This knob turns a locking hook through 90° with a 9 mm spanner, at about 1.5 Nm. It sits on the hook's plastic stem, which has 0.6° of draft: it is 7.7 mm across 17 mm below the knob, and 7.3 mm where it enters the knob. Its last 8 mm has two flats, 5.6 mm apart at the end and 5.77 mm at their foot. A 2.9 × 13 mm tapping screw, head 5.5 mm across, enters the stem's end.

A coil spring, 12 mm outside, pushes up on the knob's underside with up to 200 N. It stands in a 12.6 mm well in the housing. The knob floats 1.5 mm above the housing and must land on it as a stop if the hook is pulled further.

A cap closes over the knob. Its walls stand 7.3 mm from the axis at the knob's foot, and it leaves 18 mm of height. Two ribs in it, 9.8 mm apart and ending 2.2 mm above the knob's underside, must pass the knob in the locked position only. 40,000 a year, indoor use.

One shape has to serve spanner and ribs. The body is a 13 mm round, 16 mm high, with two flats 8.8 mm apart. The flats fit the spanner and pass the 9.8 mm gap; a quarter turn later the 13 mm width does not. A wing would not fit in the cap.

The foot is a 14 mm disc, wider than the 12.6 mm well, so it both carries the spring and lands on the housing.

Below, an 8 mm deep socket takes the stem's flats with 0.08 mm of play and its round with 0.25 mm. At 1.5 Nm each flat sees about 500 N over 2.25 × 8 mm, or 28 MPa on average and 56 MPa at the edge. Glass-filled nylon bears that. Above, a 6 mm recess sinks the screw head on a 2 mm web. The spring's 200 N shears that web at 200/(π × 5.5 × 2) = 6 MPa.

Everything draws along the axis, so a straight-pull injection mould is enough.

CAD program (CadQuery, mm):

```python
"""Hook knob."""

from math import radians, tan
import cadquery as cq

RIB = 2
RIB_DRAFT = 0.6
STEM_D = 7.7
SHAFT_FLATS = 5.6
PLAY = 0.25
COIL_L = 17
KNOB_D, KNOB_FLATS, KNOB_H, KNOB_FOOT, KNOB_SOCKET = 13, 8.8, 16, 1.5, 8
SMALL_CLEAR = 3.4


def lean(height, draft=RIB_DRAFT):
    return height * tan(radians(draft))


# Keyed on the hook's flats; its own flats take a 9 mm spanner and pass the ribs in the cap
grip = (
    cq.Workplane("XY")
    .circle(KNOB_D / 2)
    .extrude(KNOB_H, taper=RIB_DRAFT)
    .intersect(
        cq.Workplane("XY")
        .rect(KNOB_FLATS, KNOB_D + 1)
        .extrude(KNOB_H, taper=RIB_DRAFT)
    )
)
foot = cq.Workplane("XY").circle((KNOB_D + 1) / 2).extrude(KNOB_FOOT, taper=RIB_DRAFT)

socket = (
    cq.Workplane("XY")
    .circle((STEM_D + PLAY) / 2 - lean(COIL_L))
    .extrude(KNOB_SOCKET, taper=RIB_DRAFT)
    .intersect(
        cq.Workplane("XY")
        .rect(SHAFT_FLATS + PLAY, KNOB_D)
        .extrude(KNOB_SOCKET, taper=RIB_DRAFT)
    )
)
core = (
    cq.Workplane("XY", origin=(0, 0, KNOB_H))
    .workplane(invert=True)
    .circle(6 / 2)
    .extrude(KNOB_H - KNOB_SOCKET - RIB, taper=RIB_DRAFT)
)

knob = (
    grip.union(foot)
    .cut(socket)
    .cut(core)
    .faces("<Z")
    .workplane(origin=(0, 0, 0))
    .hole(SMALL_CLEAR)
)

result = knob
```
